At the top of a welding robot's hand is a 28 mm bore through which a small gear shaft is fitted and its gears are set. It needs a lid that keeps grease in and spatter out.

The bore opens in a machined pad 49 mm long, which reaches 16 mm to one side of the bore's centre and 17 mm to the other. On the line along the pad through the bore's centre lie two M4 threads, 7 mm deep, 19.5 mm to either side of the middle of the pad's length. The bore's centre is 0.2 mm off that middle. Nothing inside touches the lid, and the grease is not under pressure. The lid comes off only when the gears are reset, so liquid sealant is acceptable.

The hand is the last part of the arm, so keep the lid light and low. Numbers: one per robot, 300 robots a year.

With no pressure and no load, the lid only has to stay flat between two screws. A 3 mm plate of 5052 aluminium does that and adds little mass. It is laser-cut, tumbled to take off the burr and painted.

It measures 32 × 48 mm with 5 mm corners, flush with the pad on its narrow side and inside it elsewhere, so no edge overhangs. The bore leaves a sealing land of 2 mm at the sides. That is narrow for a cut gasket but enough for a bead of liquid sealant.

Two 4.5 mm holes stand 39 mm apart and keep about 3 mm of land between hole and bore. M4 × 8 screws pass the plate and enter 5 mm of the 7 mm thread, so they clamp before they bottom.

The model, in FreeCAD:

```python
"""Gear cap. It seats on z = 0 and the pad's length runs along y; the bore's centre lies at x = 50, y = 0.2."""

import FreeCAD as App
import Part
from FreeCAD import Vector

CLEAR = {3: 3.4, 4: 4.5, 5: 5.5, 6: 6.6, 8: 9, 10: 11, 12: 13.5}


def pitch_r(module, teeth):
    return module * teeth / 2


PLATE_T = 3
J6_PINION = (1, 16)
J6_WHEEL = (1, 84)
PINION_X = pitch_r(*J6_PINION) + pitch_r(*J6_WHEEL)
GEAR_CAP = (32, 48)
GEAR_CAP_TAPS = [(PINION_X, 39 / 2), (PINION_X, -39 / 2)]

width, height = GEAR_CAP
plate = Part.makeBox(width, height, PLATE_T, Vector(PINION_X - width / 2, -height / 2, 0))
corners = [e for e in plate.Edges if e.BoundBox.ZLength > PLATE_T / 2]
plate = plate.makeFillet(5, corners)

holes = [Part.makeCylinder(CLEAR[4] / 2, PLATE_T + 2, Vector(x, y, -1)) for x, y in GEAR_CAP_TAPS]

result = plate.cut(holes)
Part.show(result)
```
